Under a robot's base joint, a flat cable band winds and unwinds as the joint turns ±180°. Design its fixed enclosure. Datum: the turning axis, with z 0 on top of the reel that carries the band.

The reel is 117.4 mm in diameter and its rim reaches down to z −3.6; its hub, up to radius 27.3, rises to z 8. The band is 3 mm thick and stands 8 mm high on the reel. Its outermost turn is centred on radius 55 and leaves as a tangent at 300°, heading toward 30°; there it must be held fast. Above, three M3 standoffs, 5.5 mm across flats, end at z 14.4 on radius 39, at 60, 180 and 300°. They hold a warm circuit board, whose tall parts hang down to z 9.8 between them. Loose leads pass outside and mustn't touch the reel. Dry indoors; 100 a year.

A ring with a 113.4 mm bore surrounds the band, 0.2 mm outside its outermost turn. It starts 1.5 mm above the reel. A skirt outside it reaches down to the reel's lower edge, also 1.5 mm clear, and keeps loose leads away. Where the band leaves, the skirt is slit only as wide as the band's channel, 3.4 mm: a cut 18 mm wide would bare some 36 mm of the reel's rim, from 306 to 341°, and a lead could touch it there. The slit runs aslant and opens 7 mm of the skirt's outside, which a lead bridges.

Three spokes, 8 mm wide, lie under the standoffs from z 9 to 12. They stay 1 mm above the band, and the gaps between them leave room for the board's tall parts and for air. A post on each spoke has a shallow 6.8 mm socket that locates on the standoff, 6.35 mm over its corners, and takes one M3 screw.

Where the band leaves, a snout guides it between two cheeks. It is open below, so the band is laid in rather than threaded, and it ends in a slotted ear for a cable tie.

Ring, skirt, spokes and snout in one piece would need a complicated mould; PA12 powder printing makes them without one. Tumbling smooths the faces that the band slides on.

The part in FreeCAD (millimetres):

```python
"""Spiral housing. A ring round the spiral, a skirt that keeps other leads off the reel's rim, and three spokes, which leave the board open to the air."""

import math

import FreeCAD as App
import Part
from FreeCAD import Vector

OUT_Z = 21  # reducer
POST_PCD, BOARD_Z = 78, -91
PCB = 1.6
LEAD_IN = 0.5
POST_ANGLES = (60, 180, 300)
TIE_THICK = 1
BAND_THICK, BAND_HIGH, BAND_PLAY, BAND_SLOT = 3, 8, 0.4, (3, 1.4)  # a tie passes a slot on each side of it
SPIRAL_Z, SPIRAL_OUTER_R, SPIRAL_SWEEP, SPIRAL_TIE_AT = 61, 55, 975, 39  # the reel's floor above the foot; the sweep in the middle of J1's range
REEL_WALL, REEL_FLOOR, REEL_RIM = 2, 1.6, 2
GAP, ROOM, TOP = 1.5, 9, 12
SPOKE_W, SPOKE_R = 8, 29
POST_D, STANDOFF, SOCKET = 10, 6, (6.8, 1.5)
GRIP, SINK_D = 2.2, 6.5
SNOUT_L, EAR = 35, (9, 14)
J1_OUTPUT_Z = 195
CLEAR = {3: 3.4}  # clearance holes
FAR = 120  # well beyond the part
J1_SEAT = J1_OUTPUT_Z - OUT_Z
Z_AXIS = Vector(0, 0, 1)


def polar(r, angle):
    return r * math.cos(math.radians(angle)), r * math.sin(math.radians(angle))


def turn(points):
    """Revolves a half section, with corners (r, z), about the z axis."""
    corners = [Vector(r, 0, z) for r, z in points]
    section = Part.Face(Part.makePolygon(corners + corners[:1]))
    return section.revolve(Vector(0, 0, 0), Z_AXIS, 360)


def block(x, y, z, at):
    """A box between two x, two y and two z."""
    box = Part.makeBox(x[1] - x[0], y[1] - y[0], z[1] - z[0], Vector(x[0], y[0], z[0]))
    return box.transformed(at.toMatrix())


CHANNEL = BAND_THICK + BAND_PLAY
SPIRAL_START = 45
SPIRAL_CASE_R = SPIRAL_OUTER_R + CHANNEL / 2 + REEL_WALL
# the band leaves the housing along its x
SNOUT = (App.Placement(Vector(0, 0, 0), App.Rotation(Z_AXIS, SPIRAL_START + SPIRAL_SWEEP))
         * App.Placement(Vector(SPIRAL_OUTER_R, 0, 0), App.Rotation(Z_AXIS, 90)))
SNOUT_TIE = SNOUT * App.Placement(Vector(SPIRAL_TIE_AT, 0, BAND_HIGH + REEL_FLOOR), App.Rotation(Vector(1, 0, 0), 180))
SPIRAL_CASE_SEAT = J1_SEAT + BOARD_Z - PCB - STANDOFF - SPIRAL_Z

wall = REEL_WALL
bore, skirt, hem, cheek = SPIRAL_CASE_R - wall, SPIRAL_CASE_R + GAP, -REEL_FLOOR - REEL_RIM, (CHANNEL + wall) / 2
nose = math.sqrt((bore + wall / 2) ** 2 - (SPIRAL_OUTER_R - cheek) ** 2)

# Ring, skirt and snout
housing = block((0, SNOUT_L), (-cheek - wall / 2, cheek + wall / 2), (GAP, TOP), SNOUT)
housing = housing.fuse(turn([
    (0, GAP), (skirt, GAP), (skirt, hem),
    (skirt + wall - LEAD_IN, hem), (skirt + wall, hem + LEAD_IN),
    (skirt + wall, GAP + wall - LEAD_IN), (skirt + wall - LEAD_IN, GAP + wall),
    (SPIRAL_CASE_R, GAP + wall), (SPIRAL_CASE_R, TOP), (0, TOP),
])).removeSplitter()
housing = housing.cut(Part.makeCylinder(bore, TOP))
# open below, so that the band is laid in, but no wider, so that the skirt still guards the reel's rim
housing = housing.cut(block((0, FAR), (-CHANNEL / 2, CHANNEL / 2), (hem, ROOM), SNOUT))
housing = housing.cut(block((0, nose), (0, cheek + wall), (0, ROOM), SNOUT)).removeSplitter()
nose_rod = Part.makeCylinder(wall / 2, ROOM - GAP, Vector(nose, cheek, GAP))
housing = housing.fuse(nose_rod.transformed(SNOUT.toMatrix())).removeSplitter()

# Ear with the tie's slots
ear = block((-wall - EAR[1] / 2, -wall + EAR[1] / 2), (-EAR[0] / 2, EAR[0] / 2), (0, REEL_FLOOR), SNOUT_TIE)
housing = housing.fuse(ear).removeSplitter()
for side in (-1, 1):
    y = side * (BAND_THICK + TIE_THICK) / 2
    housing = housing.cut(block((-BAND_SLOT[0] / 2, BAND_SLOT[0] / 2), (y - BAND_SLOT[1] / 2, y + BAND_SLOT[1] / 2),
                                (0, REEL_FLOOR + BAND_HIGH), SNOUT_TIE))

# Spokes, round at the inner end, and ending within the ring
half = SPOKE_W / 2
start, end = SPOKE_R + half, bore + wall / 2
tip = Part.Arc(Vector(start, half, ROOM), Vector(SPOKE_R, 0, ROOM), Vector(start, -half, ROOM)).toShape()
sides = Part.makePolygon([Vector(start, -half, ROOM), Vector(end, -half, ROOM), Vector(end, half, ROOM), Vector(start, half, ROOM)])
spoke = Part.Face(Part.Wire([tip] + sides.Edges)).extrude(Vector(0, 0, TOP - ROOM))
for angle in POST_ANGLES:
    housing = housing.fuse(spoke.rotated(Vector(0, 0, 0), Z_AXIS, angle)).removeSplitter()

# Posts
post_top = SPIRAL_CASE_SEAT + SOCKET[1]
posts = [Vector(*polar(POST_PCD / 2, a), 0) for a in POST_ANGLES]
for spot in posts:
    post = Part.makeCylinder(POST_D / 2, post_top - ROOM, spot + Vector(0, 0, ROOM))
    housing = housing.fuse(post).removeSplitter()

# Screw holes, with sinks below and sockets above: the standoffs locate it
screw_hole = turn([
    (0, ROOM), (SINK_D / 2, ROOM), (SINK_D / 2, SPIRAL_CASE_SEAT - GRIP),
    (CLEAR[3] / 2, SPIRAL_CASE_SEAT - GRIP), (CLEAR[3] / 2, SPIRAL_CASE_SEAT),
    (SOCKET[0] / 2, SPIRAL_CASE_SEAT), (SOCKET[0] / 2, post_top - LEAD_IN),
    (SOCKET[0] / 2 + LEAD_IN, post_top), (0, post_top),
])
for spot in posts:
    housing = housing.cut(screw_hole.translated(spot))

result = housing.removeSplitter()
Part.show(result)
```
